Carries the lift current of a drone from one power unit to the next.

- It joins two M8 studs, 42 apart, whose seats are level and 16 across.
- Each stud stands 12 above its seat and takes a nut 6.8 high, which must engage fully.
- Current: 220 A for about five minutes, 400 A for seconds.
- Damp air; the joints are opened for service.
- Two in each aircraft, 48 a year.

With both seats level, the shortest path is a flat bar. A cable would need two crimped lugs, and at 42 between studs it could hardly bend.

I use copper, 18 wide and 3 thick: 220 / 54 = 4.1 A/mm² in the hover and 7.4 at the peak. Between the studs it has 13 microhm, so it makes about 0.6 W. The width covers the 16 mm seats fully. The thickness leaves 9 of stud, so the nut engages over its whole height and 2.2 stands out.

The ends are round about the studs, which makes the bar 60 long. Both holes are 8.4, enough to take up small errors in the studs' distance. Laser cutting needs no tool for 48 a year. Tin keeps the contact faces from tarnishing in damp air.

The part in CadQuery (millimetres):

```python
"""Link bar."""

import cadquery as cq

CLEAR = {3: 3.4, 4: 4.5, 5: 5.5, 6: 6.6, 8: 8.4, 12: 12.4}

FLOOR_UNITS = {"Main fuse": ((31, -249), (26, 13)), "Current sensor": ((-43, -249), (21, 13)),
               "Contactor": ((-22, -207), (31, 16)), "Fuse block": ((50, -207), (14, 17))}  # hung under the floor
LINK_W, LINK_T = 18, 3  # flat links join fuse, sensor, contactor and bus bar: 4 A/mm2 in the hover
LINK_PITCH = FLOOR_UNITS["Contactor"][0][1] - FLOOR_UNITS["Current sensor"][0][1]
pitch = LINK_PITCH
far_hole = CLEAR[8]

result = (
    cq.Workplane("XY", origin=(0, 0, -LINK_T / 2))
    .moveTo(pitch / 2, 0)
    .slot2D(pitch + LINK_W, LINK_W)
    .moveTo(0, 0)
    .circle(CLEAR[8] / 2)
    .moveTo(pitch, 0)
    .circle(far_hole / 2)
    .extrude(LINK_T)
)
```
